The inner end of a delta robot's upper arm joins a gearbox to a carbon tube. Origin: shoulder axis and arm centreline; x outward, y along the axis away from the motor, z up.

- Gearbox flange: face at y −71, 80 mm across, 40 mm register 6 mm deep, seven M6 threads and a 6 mm dowel (outward) on a 63 mm circle. Screws go in from +y and must be closed off above the goods.
- Tube: 75 mm outside, 71 inside, starting at x 95, bonded. The elbow head, bonded in likewise, closes its outer end.
- Fixed bracket: face at y −75.
- Upper stop: a 50 mm buffer meets the arm at z 46, x 58; about 35 kN in an overrun.
- Lower stop: a fixed 28 mm sleeve, 69 mm from the axis and 5° below level, y −75 to −50, must stop the arm 95° down.
- Zero: a 6 mm gauge pin from −y at x 76, z 22.
- Drive: 200 Nm peak.
- 300 a year.

Flange, tube and two stops all meet in this piece, so I mill it from one block of 6061 and then turn nose, spigot and hollow about the arm's axis.

An 84 mm pocket from the +y side lets the M6 heads sit on a 14 mm floor; a recessed seat with three M3 threads takes its cover. At 200 Nm each screw has 200/(0.0315 × 7) = 0.9 kN to hold by friction. The register spigot is 0.15 mm small, so that it enters together with the dowel.

The body is 92 mm high, which puts its flat top at z 46 for the buffer. The blow is 35,000/1,963 = 18 MPa over the buffer's face.

A horn on the hub has its face 14 mm from the axis, the sleeve's radius, so it touches at 95°. It takes 2.9 kN, about 46 MPa where it leaves the hub.

The tube's spigot is 70.8 mm across and 35 mm long, with 0.1 mm of glue all round. A 3 mm hole on the arm's axis, through the 6 mm wall between hollow and pocket, vents the tube. Without it, whichever end is bonded last has 35 mm of a 71 mm bore, 0.14 litres of air, to drive out, and that blows channels through the wet glue. The cover hides the hole.

The model, in CadQuery:

```python
"""Arm root."""

import math
import cadquery as cq


class Holes:
    """Like holes in one face, whose normal points out of the metal."""

    def __init__(
        self,
        name,
        face,
        at,
        d,
        depth,
        kind="drill",        # drill, ream or tap
        through=False,
        lead=0.4,            # chamfer or countersink at the mouth
    ):
        self.name = name
        self.face = face
        self.at = at
        self.d = d
        self.depth = depth
        self.kind = kind
        self.through = through
        self.lead = lead


def polar(r, angle):
    return (r * math.cos(math.radians(angle)), r * math.sin(math.radians(angle)))


def circle_of(d, count, first=0):
    return [polar(d / 2, first + 360 * k / count) for k in range(count)]


PITCH = {3: 0.5, 4: 0.7, 5: 0.8, 6: 1, 8: 1.25, 10: 1.5, 16: 2}
TIGHT = 0.02                 # off a hole that grips a dowel
DOWELLED_SLIP = 0.15         # off a pilot that enters together with a dowel
BOND = 0.2                   # glue gap, on the diameter
LEAD = 0.5                   # lead-in chamfer
ZERO_D = 6
ZERO_AT = (76, 22)
GEAR_FACE_Y = -100
OUTPUT_OUT = 29
OUTPUT_REGISTER = 40
OUTPUT_DOWEL, *OUTPUT_SCREWS = circle_of(63, 8)
PILOT_DEPTH = 4
SLEEVE_D = 28
HORN_TOP, HORN_TIP, HORN_FOOT = 77, 10, 26
ARM_D = 75
ARM_WALL = 2
ARM_START = 95
ARM_LAP = 35
ARM_HOLLOW = 66
ARM_SPIGOT = ARM_D - 2 * ARM_WALL - BOND
ARM_END = ARM_START + ARM_LAP
ROOT_R, ROOT_WIDTH, ROOT_HEIGHT, ROOT_POCKET, ROOT_FLOOR, ROOT_HOLE, ROOT_HOLLOW_X = 50, 80, 92, 84, 14, 28, 48
ROOT_FACE_Y = GEAR_FACE_Y + OUTPUT_OUT
# Half sections of (x, radius)
ROOT_NOSE = [(60, 62), (ARM_START, ARM_D / 2), (ARM_START, ARM_SPIGOT / 2),
             (ARM_END - 1, ARM_SPIGOT / 2), (ARM_END, ARM_SPIGOT / 2 - 1)]
ROOT_BORE = [(ARM_END, ARM_HOLLOW / 2), (ROOT_HOLLOW_X, ARM_HOLLOW / 2), (ROOT_HOLLOW_X, 0)]
RECESS_X, RECESS_LENGTH, RECESS_WIDTH, RECESS = 50, 44, 20, 4
ROOT_FACE = cq.Plane.named("XZ", origin=(0, ROOT_FACE_Y, 0))
ROOT_COVER, ROOT_COVER_SEAT, ROOT_COVER_SCREWS = 2, 2 * ROOT_R + 0.6, [polar((ROOT_POCKET / 2 + ROOT_R) / 2, a) for a in (-45, 45, 180)]
ROOT_SIDE = cq.Plane(origin=(0, ROOT_WIDTH / 2 - ROOT_COVER, 0), xDir=(1, 0, 0), normal=(0, 1, 0))
ROOT_HOLES = [Holes("cover screws", ROOT_SIDE, ROOT_COVER_SCREWS, 3, 8, "tap", lead=0.2),
              Holes("flange screws", ROOT_FACE, OUTPUT_SCREWS, 6.6, ROOT_FLOOR, through=True),
              Holes("flange dowel", ROOT_FACE, [OUTPUT_DOWEL], 6 - TIGHT, ROOT_FLOOR, "ream", True),
              Holes("zero pin", cq.Plane.named("XZ", origin=(0, -ROOT_WIDTH / 2, 0)), [ZERO_AT], ZERO_D, 8, "ream"),
              # Lets the air out of the tube while it is bonded; 1 mm longer than the wall, to clear the pocket's curve
              Holes("vent", cq.Plane.named("YZ", origin=(ROOT_HOLLOW_X, 0, 0)), [(0, 0)], 3,
                    ROOT_HOLLOW_X - ROOT_POCKET / 2 + 1, through=True, lead=0)]


def pilot_of(h):
    """Diameter and full depth of the drill that opens a hole."""
    if h.kind == "tap":
        return round(h.d - PITCH[h.d], 1), h.depth + 3 * PITCH[h.d]
    if h.kind == "ream":
        return round(h.d) - 0.2, h.depth + 1
    return h.d, h.depth


def drilled(body, sets):
    """Cuts sets of holes, with their lead-ins and 140 degree drill points."""
    for h in sets:
        r = h.d / 2
        mouth = [(r + h.lead, 0), (r, -h.lead)] if h.lead else [(r, 0)]
        if h.through:
            floor = [(0, -h.depth)]
        else:
            pilot, reach = pilot_of(h)
            floor = [(pilot / 2, -h.depth), (pilot / 2, -reach),
                     (0, -reach - pilot / 2 * math.tan(math.radians(20)))]
        hole = (
            cq.Workplane("XZ")
            .polyline([(0, 0), *mouth, (r, -h.depth), *floor]).close()
            .revolve(360, (0, 0, 0), (0, 1, 0))
            .val()
        )
        body = body.cut(
            cq.Workplane(h.face).pushPoints(h.at).eachpoint(lambda loc: hole.moved(loc), True)
        )
    return body


def hub_with_horn():
    """The hub with its horn, whose upright face meets the lower stop's sleeve."""
    face = -SLEEVE_D / 2
    length = -ROOT_FACE_Y - ROOT_WIDTH / 2
    horn = (
        cq.Workplane(ROOT_FACE)
        .polyline([(face, 0), (face, HORN_TOP), (face - HORN_TIP, HORN_TOP), (face - HORN_FOOT, 0)]).close()
        .extrude(-length)
    )
    return (
        cq.Workplane(ROOT_FACE).circle(ROOT_R).extrude(-length)
        .union(horn)
        .edges("|Y").filter(lambda e: 1 < e.Center().z < ROOT_R).fillet(10.5)
        .edges("|Y and >Z").fillet(2)
        .faces("<Y").edges().chamfer(LEAD)
    )


# Rounded block, turned down to the arm's spigot
root = (
    cq.Workplane("XZ", origin=(0, ROOT_WIDTH / 2, 0)).circle(ROOT_R).extrude(ROOT_WIDTH)
    .intersect(cq.Workplane("XY").box(2 * ROOT_R + 2, ROOT_WIDTH, ROOT_HEIGHT))
    .union(cq.Workplane("XY").box(ARM_END + 1, ROOT_WIDTH, ROOT_HEIGHT, centered=(False, True, True)))
)
nose = (
    cq.Workplane("XY")
    .polyline([(-2 * ROOT_R, 0), (-2 * ROOT_R, ROOT_NOSE[0][1]), *ROOT_NOSE, *ROOT_BORE]).close()
    .revolve(360, (0, 0, 0), (1, 0, 0))
)
root = root.intersect(nose).union(hub_with_horn())

# Pilot that enters the output's register
hub, spigot = -ROOT_FACE_Y, (OUTPUT_REGISTER - DOWELLED_SLIP) / 2
root = root.union(
    cq.Workplane(ROOT_FACE).circle(spigot).extrude(PILOT_DEPTH)
    .faces("<Y").edges().chamfer(LEAD)
)

# Pocket, cover seat and central hole
root = (
    root
    .cut(cq.Workplane("XZ", origin=(0, ROOT_WIDTH / 2, 0))
         .circle(ROOT_POCKET / 2).extrude(ROOT_WIDTH / 2 + hub - ROOT_FLOOR))
    .cut(cq.Workplane(ROOT_SIDE).circle(ROOT_COVER_SEAT / 2).extrude(ROOT_COVER))
    .cut(cq.Workplane("XZ").circle(ROOT_HOLE / 2).extrude(hub + PILOT_DEPTH))
)

# Recess in the underside
root = root.cut(
    cq.Workplane("XY", origin=(RECESS_X, 0, -ROOT_HEIGHT / 2))
    .rect(RECESS_LENGTH, RECESS_WIDTH).extrude(RECESS)
    .edges("|Z").fillet(5.5)
)

result = drilled(root, ROOT_HOLES)
```
